- Keeps a piston centred in its bore while an offset load tilts the rod.
- Bore: 20 mm, aluminium, greased.
- Seat on the piston: 16 mm across for 2 mm, then 14 mm for the last 1.1 mm, up to a shoulder that closes it.
- Side load: 330 N at 6 bar and full stroke; 1,155 N at worst, at 10 bar.
- Motion: 10 mm strokes at up to 200 mm/s.
- The piston's seal lies just ahead, and its air has to come past this ring.
- May warm up by 40 K without binding. Needed: 300 a year.

The ring has to slide on aluminium without scoring it, so it is acetal, turned in one chucking to keep its wall even.

It is 3 mm long, all that the seat allows. Between its broken edges 2.6 mm of that bears: 330 / (20 × 2.6) = 6.3 MPa in normal use and 22 MPa at worst, which leaves acetal hardly any margin under a lasting load. The outside is 19.94 mm, 0.06 mm under the bore. A lip, 1 mm long and 14 mm inside, drops into the seat's step and is held there with 0.1 mm of play.

A 1 mm slit does two jobs. It lets the air through to the seal. It also takes up growth: over 40 K a closed acetal ring would gain about 0.07 mm in diameter on the aluminium bore, more than its clearance, and would bind. Both outer edges are broken by 0.2 mm.

The model, in FreeCAD:

```python
"""Guide ring. The front face is on z = 0. The slit lets air through to the seal and gives the ring room to grow when warm."""

import FreeCAD as App
import Part
from FreeCAD import Vector

BORE = 20
FINE_EDGE = 0.2
SEAL_ID = 16
RING_D, RING_L, RING_SLIT = BORE - 0.06, 3, 1  # the guide ring is all that bears on the bore; it lies behind the seal
RING_LIP_D = 14
RING_LIP_L = 1


def rim(part, d, z):
    """The circular edge of diameter d at height z."""
    return [e for e in part.Edges if isinstance(e.Curve, Part.Circle) and abs(e.Curve.Radius - d / 2) < 1e-4 and abs(e.Curve.Center.z - z) < 1e-4]


def ring(outer, inner, length):
    return Part.makeCylinder(outer / 2, length).cut(Part.makeCylinder(inner / 2, length))


guide = ring(RING_D, RING_LIP_D, RING_L)
guide = guide.cut(Part.makeCylinder(SEAL_ID / 2, RING_L - RING_LIP_L))
guide = guide.makeChamfer(FINE_EDGE, rim(guide, RING_D, 0) + rim(guide, RING_D, RING_L))
slit = Part.makeBox(RING_SLIT, RING_D / 2, RING_L, Vector(-RING_SLIT / 2, -RING_D * 3 / 4, 0))
guide = guide.cut(slit).removeSplitter()

result = guide
Part.show(result)
```
